This part shuts the end of a robot's hollow keel and carries the bumper. Dimensions are from the keel's centre line and the ground, in mm.

- The keel is welded from 2 mm steel sheet, 176 wide outside, from 122 up to the axle plate's underside at 302. Its inside is out of reach once the robot is closed.
- Bumper flange: four M6 screws at (±38, 136) and (±81.5, 140).
- End cover: two M4 screws at (±38, 152).
- A sensor lead passes at (62, 140.5) in a grommet for an 8 mm hole.
- Worst load: 2.1 kN on one bumper tip, 273 from the centre line. The bumper's two stays are at ±62, so the screw pair on the far side is pulled with 2.1 × 211 / 124 = 3.6 kN.
- Splashed from the wheels; 400 a year.

With no access behind, the screws need threads in the plate itself. That sets the thickness: 6 mm gives the M6 screws one diameter of engagement. The pulled pair sees 3,600 / (2 × 20.1) = 90 MPa in the screws.

S235 is enough and welds to the thin keel sheets. The blank is a laser-cut rectangle, 176 × 180 mm, flush with the keel's outside, with 2 mm radii on the two lower corners.

The six threads and the 8 mm lead hole are made in one jig, so bumper, cover and grommet line up with each other. The outer bumper screws sit 6.5 mm inside the plate's edge, close to the keel's walls, which take their pull with little bending of the plate.

The part in CadQuery (millimetres):

```python
"""Spine end."""

import cadquery as cq

BELLY_Z = 122
FLOOR_Z = 302
SPINE_Y = 88
SPINE_END_T = 6
LEAD_D = 8
END_SCREW = (38, 152)
BUMPER_Z = 140.5
STAY_Y = 62
BUMPER_SCREWS = [(s * y, z) for s in (-1, 1) for y, z in ((38, 136), (81.5, 140))]

END_SCREWS = [(s * END_SCREW[0], END_SCREW[1]) for s in (-1, 1)]
EDGE_LEAD = (STAY_Y, BUMPER_Z)  # the safety edge's lead runs inside one stay

plate = (
    cq.Workplane("XY")
    .moveTo(0, (BELLY_Z + FLOOR_Z) / 2)
    .rect(2 * SPINE_Y, FLOOR_Z - BELLY_Z)
    .extrude(SPINE_END_T)
    .edges("|Z")
    .edges("<Y")
    .fillet(2)
    .faces(">Z")
    .workplane(origin=(0, 0, 0))
    .pushPoints(BUMPER_SCREWS)
    .hole(6)
    .pushPoints(END_SCREWS)
    .hole(4)
    .pushPoints([EDGE_LEAD])
    .hole(LEAD_D)
)

result = plate
```
